Design the plate that warms a printer's glass to 100 °C and holds it flat.

All positions are from the machine's centre line, y to the rear. The glass is 257 x 229 x 4 mm, centred at (0, -21), and lies directly on the plate. A 140 W heating mat of 220 x 180 mm is stuck underneath on the same centre. Three M3 levelling screws pass down at (±100, -120) and (0, 80), with springs below. Four sheet clips hold the glass, each on an M3 screw: the rear ones at (±118.5, 83.5), the front ones at (±127, -125.5). The front clips swing outward so that the user can take the glass off by hand.

Load on the glass is 2 kg. A hanging cable limits the width to 142 mm either side of the centre line. One per machine, 100 a year.

The mat is smaller than the glass, so the plate must carry heat out to the edges. Aluminium does that at 3 mm, and the plate still weighs under half a kilogram. It is cut by laser from flat 6061-T6, then drilled and countersunk in a jig.

Nothing may stand up under the glass. All seven screws are therefore countersunk, 6.8 mm across on a 3.4 mm hole, which leaves 1.3 mm of plate below the cone.

The outline follows the glass, except at the front corners. The clip screws there are only 1.5 mm inside the glass's sides, so I add round ears of 10 mm radius about them. The clips bear on these as they swing, and the ears reach 137 mm from the centre line, inside the cable. A notch of 12 mm radius in the middle of the front edge lets a finger get under the glass.

CAD program (build123d, mm):

```python
"""Heated plate."""

from build123d import *

M3_CLEAR, M3_SINK = 3.4, 6.8
GLASS, GLASS_Y = (257, 229, 4), -21
HOT_BED_T = 3
LEVELLERS = [(-100, -120), (100, -120), (0, 80)]
CLIP_SCREW, CLIP_EAR = 10, 1.5  # a screw from the glass's edge; the front ones stand in ears, this far inside its sides
CLIP_EDGES = [(side * (GLASS[0] / 2 - inset), GLASS_Y + s * GLASS[1] / 2, s) for s, inset in ((-1, CLIP_EAR), (1, CLIP_SCREW)) for side in (-1, 1)]
CLIP_SCREWS = [(x, y - s * CLIP_SCREW) for x, y, s in CLIP_EDGES]
FINGER_NOTCH = 12  # in the heated plate's front edge
CUT = Mode.SUBTRACT


def holes(d, points):
    with Locations(*points):
        Circle(d / 2, mode=CUT)


with BuildPart() as plate:
    with BuildSketch():
        with Locations((0, GLASS_Y)):
            RectangleRounded(*GLASS[:2], 3)
        with Locations(*CLIP_SCREWS[:2]):
            Circle(CLIP_SCREW)  # the front clips swing round these ears
        holes(2 * FINGER_NOTCH, [(0, GLASS_Y - GLASS[1] / 2)])
    extrude(amount=HOT_BED_T)
    with Locations(*[(x, y, HOT_BED_T) for x, y in LEVELLERS + CLIP_SCREWS]):
        CounterSinkHole(M3_CLEAR / 2, M3_SINK / 2, counter_sink_angle=90)

result = plate.part
```
